Four pillars hang a drone's battery tray 86 mm below its deck, face to face, with an M4 screw that enters each end by 8 mm. The tray holds 7.4 kg of batteries and a 10 kg payload, and at full thrust every kilogram of it pulls with 18 N, its weight included, which makes 78 N on each pillar; on two of them the sewn eye of a 25 mm strap also pulls sideways with 67 N, centred 23.5 mm above the tray. The bay gets damp, and 1,200 pillars are needed a year.

The pull is small: 78 N on the 38 mm² left round an M4 thread is about 2 MPa. The strap decides more. Taken as a beam held at its ends, the pillar bends with 67 × 23.5 × 62.5 / 86 = 1,140 N·mm, which is 23 MPa in an 8 mm rod. So 8 mm of 6061 is enough, and it leaves 2 mm of wall round the threads.

I keep it round because the strap's eye sits on it, and a square bar's corners would chafe the webbing. Bright bar at 8 mm needs no turning on its outside. The lathe only faces it to 86 mm, breaks the edges by 0.3 mm and taps both ends. The full thread is 9.4 mm deep for 8 mm of screw, so the screws clamp before they bottom. Both ends are alike, and the pillar can't be fitted upside down. Anodising deals with the damp.

The part in CadQuery (millimetres):

```python
"""Tray pillar."""

import math
import cadquery as cq

PITCH = {3: 0.5, 4: 0.7, 5: 0.8}
DECK_SCREW_IN = 8
DECK_GAP = 40
DECK_T = 2
DECK_OUT = DECK_GAP / 2 + DECK_T
PACK_H = 79.5
PACK_PLAY = 0.5
RAIL_T = 3
TRAY_TOP = -DECK_OUT - PACK_H - PACK_PLAY - 2 * RAIL_T
PILLAR_D = 8
PILLAR_CHAMFER = 0.3


def tan(degrees):
    return math.tan(math.radians(degrees))


def tap_depths(d, engaged):
    """Depth of the full thread and of the drilled hole for a screw that enters so far."""
    thread = engaged + 2 * PITCH[d]
    return thread, thread + 3 * PITCH[d]


def drill_point(d, depth, angle=140):
    return [(d / 2, -depth), (0, -depth - d / 2 / tan(angle / 2))]


def tapped(d, engaged):
    """A blind tapped hole, down from z = 0."""
    (thread, depth), core = tap_depths(d, engaged), d - PITCH[d]
    return turned([(0, 0), (d / 2, 0), (d / 2, -thread), (core / 2, -thread), *drill_point(core, depth)])


def turned(profile):
    """A round body from (radius, place along the axis)."""
    return cq.Workplane("XZ").polyline(profile).close().revolve(360, (0, 0), (0, 1))


PILLAR_L = -DECK_OUT - TRAY_TOP

hole = tapped(4, DECK_SCREW_IN).translate((0, 0, PILLAR_L / 2))

pillar = (
    cq.Workplane("XY")
    .workplane(offset=-PILLAR_L / 2)
    .circle(PILLAR_D / 2)
    .extrude(PILLAR_L)
    .edges("%CIRCLE")
    .chamfer(PILLAR_CHAMFER)
    .cut(hole)
    .cut(hole.rotate((0, 0, 0), (1, 0, 0), 180))
)

result = pillar
```
